- Datum: swivel axis of a bench vise, bench top at z = 0; radii in mm.
- Job: locks the swivel by pressing a loose Ø10 brass shoe inward. The shoe's outer end is at radius 79 when tight.
- Base: M12 thread from radius 98 in to 76, axis radial at z = 16.
- Hand: a Ø7.5 sliding handle, 71 long with Ø10 ends, goes through the screw and stays in it. It swings down past the bench edge, which is at radius 86. Fingers need 25 mm between handle and base.
- The vise sweeps overhead at z = 34.
- Load: 9.5 N·m, giving about 4 kN of thrust.
- Used daily, oily hands; 3,000 a year. It must still unscrew after years of hard tightening.

Everything here is round, so the screw is turned from C45 bar, threaded M12, cross drilled and oiled.

From under the head to the tip it is 44 mm. When tight, the head starts at radius 123 and the handle's axis lies at 133. That is 47 mm past the bench edge, with 30 mm for fingers between the handle's ends and the base.

The tip is a flat point, 8.5 mm across and 3 mm long. It is thinner than the thread's core, so if hard use spreads it, the screw still comes out. At 4 kN it carries about 70 MPa.

The head is 16 mm across and 21 long. Its top is at z = 24, 10 mm under the sweeping vise. A 7.8 mm hole, 10 mm from the shoulder, lets the handle slide but stops its 10 mm ends, and leaves about 4 mm of steel on each side.

CAD program (CadQuery, mm):

```python
"""Lock screw. Along z from under its head."""

import cadquery as cq

LOCK_D = 12
LOCK_LONG = 44
DOG_D = 8.5
DOG_LONG = 3
LOCK_HEAD_D, LOCK_HEAD_LONG, LOCK_HEAD_R = 16, 21, 1.5
TOMMY_AT = -10
TOMMY_HOLE = 7.8

head, crest, dog, neck = LOCK_HEAD_D / 2, LOCK_D / 2, DOG_D / 2, LOCK_LONG - DOG_LONG
screw = (
    cq.Workplane("XZ")
    .polyline([
        (0, -LOCK_HEAD_LONG), (head, -LOCK_HEAD_LONG), (head, 0), (crest, 0),
        (crest, neck - 1), (dog, neck), (dog, LOCK_LONG), (0, LOCK_LONG)])
    .close()
    .revolve(360, (0, 0), (0, 1))
    .faces("<Z").edges().fillet(LOCK_HEAD_R)
)
tommy_hole = (
    cq.Workplane("XZ", origin=(0, 0, TOMMY_AT))
    .circle(TOMMY_HOLE / 2)
    .extrude(LOCK_HEAD_D, both=True)
)

result = screw.cut(tommy_hole)
```
